This is the outer half of a drawing toy's upper arm: it runs from a hand coupling to the elbow, where a passive forearm turns. Datum: the coupling's face, x outward along the inner half, y to the front, z 0 in the arm's middle plane.

- Coupling: a socket 8 x 4.4 mm, 7.2 mm deep, with sides tapering 1 degree. A cuff of 13.7 mm bore grips behind a shoulder at x 3.3 with barbs 12.7 mm apart.
- Elbow axis: vertical, at (21.3, 55.9).
- Forearm: its underside is at z 2.55. Its eye has a 6 mm bore and is 1.5 mm thick. A bush 8.4 mm across reaches 2.6 mm below that underside.
- A washer-head screw, 2.3 x 5 mm with an 8 mm head, keeps the forearm on; it must not clamp it.
- Load: 4.1 N upward at the elbow when a child lifts the toy.
- Volume: 100,000 a year.

The elbow lies far to the side of the coupling, so 4.1 N there twists the joint with 4.1 x 56 = 230 N mm. A keyed tongue, 8 x 4.4 x 6.8 mm, takes that twist. It tapers 1 degree. Behind it a 13.4 mm collar gives the cuff its shoulder.

The taper alone does not rule out play, because the collar meets the coupling's face just as the tongue fills the socket. A tongue 0.05 mm too thin keeps that much play. One 0.05 mm too thick stops 0.05 / (2 x tan 1°) = 1.4 mm short, and the cuff cannot lock. So the mould must first be cut for a tongue 0.05 mm thin, and then opened after trial shots only as far as the collar still closes on the face with the thickest tongue in the tightest socket. Shots differ by a hundredth or two, and 0.01 mm too thick already holds the tongue 0.3 mm out, so most pairs will keep a little play.

The bar is 10.2 x 5 mm and turns 96 degrees on a 20 mm radius. Two grooves from below thin it for moulding. They are only 1.5 mm deep, because deeper ones would cost stiffness in twist.

At the elbow a 16 mm boss is hollowed 3 mm deep for the forearm's bush. A 5.9 mm post in its middle gives the bore 0.1 mm of play. The post ends 0.08 mm above the eye, so the screw's head seats on the post and leaves the forearm free. All of it is one ABS injection moulding.

The part in CadQuery (millimetres):

```python
"""Left curved arm. Here x counts from the shoulder axis: the coupling's face, called the head's face below, is at x 83."""

import math
import cadquery as cq

draft = 0.5
lead_in = 0.4
washer_screw = dict(d=2.3, length=5, pilot=1.8, head=8)
arm_w, arm_t, arm_r, arm_gap = 10.2, 5, 1.5, 0.05
bend_at, bend_r, bend_angle, bend_run = 88, 20, 96, 34
groove_w, groove_pitch, groove_depth = 2.3, 3.8, 3
shallow_depth = 1.5  # in the upper arms, which the pen's weight twists
cuff_d = 19
head_d = 13.4
head_end = 83
tongue_w = 8
tongue_t = 4.4
tongue_l = 6.8
collar_end = 86.3
elbow_d = 16
pivot_d = 6
pivot_play = 0.1
eye_t = 1.5
screw_gap = 0.08
slope = math.tan(math.radians(draft))


def on_bend(angle):
    a = math.radians(angle)
    return bend_at + bend_r * math.sin(a), bend_r - bend_r * math.cos(a)


def past_bend(run):
    x, y = on_bend(bend_angle)
    a = math.radians(bend_angle)
    return x + run * math.cos(a), y + run * math.sin(a)


def cone(at, d, root, tip, lean=slope):
    """d across at the height tip, and growing toward the height root."""
    h = abs(tip - root)
    return cq.Solid.makeCone(d / 2 + h * lean, d / 2, h, cq.Vector(*at, root), cq.Vector(0, 0, tip - root))


elbow = past_bend(bend_run)
face = arm_t / 2

arm_path = (
    cq.Workplane("XY")
    .moveTo(collar_end - 1, 0)
    .lineTo(bend_at, 0)
    .threePointArc(on_bend(bend_angle / 2), on_bend(bend_angle))
    .lineTo(*elbow)
    .wire()
)
arm_section = cq.Sketch().rect(arm_w, arm_t).vertices().fillet(arm_r)
arm = cq.Workplane("YZ", origin=(collar_end - 1, 0, 0)).placeSketch(arm_section).sweep(arm_path)

groove_path = (
    cq.Workplane("XY")
    .moveTo(bend_at, 0)
    .threePointArc(on_bend(bend_angle / 2), on_bend(bend_angle))
    .lineTo(*past_bend(bend_run - elbow_d / 2 - 0.5))
    .wire()
)
for y in (-groove_pitch / 2, groove_pitch / 2):
    groove = (
        cq.Sketch()
        .push([(y, (shallow_depth - arm_t) / 2)])
        .trapezoid(groove_w + 0.1, shallow_depth, 89)
    )
    arm = arm.cut(cq.Workplane("YZ", origin=(bend_at, 0, 0)).placeSketch(groove).sweep(groove_path))

round_boss = (
    cq.Workplane("XY", origin=(*elbow, -arm_t / 2))
    .circle(elbow_d / 2)
    .extrude(arm_t)
    .edges("%CIRCLE")
    .fillet(1.1)
)
arm = arm.union(round_boss)

# Pivot post in a cored boss
post_top = face + arm_gap + eye_t + screw_gap
pilot = (
    cq.Workplane("XY", origin=(*elbow, post_top))
    .circle(washer_screw["pilot"] / 2)
    .extrude(-(washer_screw["length"] + 0.7))
)
arm = (
    arm.cut(cone(elbow, elbow_d - 4.4, face, face - groove_depth))
    .union(cone(elbow, pivot_d - pivot_play, face - groove_depth, post_top))
    .cut(pilot)
    .cut(cone(elbow, washer_screw["pilot"] - 0.2, post_top, post_top - lead_in, lean=1))
)

# Collar and tongue
lean = cuff_d * slope
collar_profile = [
    (head_end, 0),
    (head_end + lean, -cuff_d),
    (collar_end - lean, -cuff_d),
    (collar_end, 0),
    (collar_end - lean, cuff_d),
    (head_end + lean, cuff_d),
]
collar = (
    cq.Workplane("YZ", origin=(head_end, 0, 0))
    .circle(head_d / 2)
    .extrude(collar_end - head_end)
    .intersect(cq.Workplane("XZ").polyline(collar_profile).close().extrude(cuff_d, both=True))
)

# The keyed taper of the coupling, from the head's face toward the body
tongue_section = cq.Sketch().rect(tongue_t, tongue_w).vertices().fillet(1.4)
head_face = cq.Workplane("ZY", origin=(head_end, 0, 0))
tongue = head_face.placeSketch(tongue_section).extrude(tongue_l, taper=1)
tongue_root = head_face.placeSketch(tongue_section).extrude(-1)

arm = arm.union(collar).union(tongue.union(tongue_root))
result = arm.faces("<X").edges().chamfer(lead_in)
```
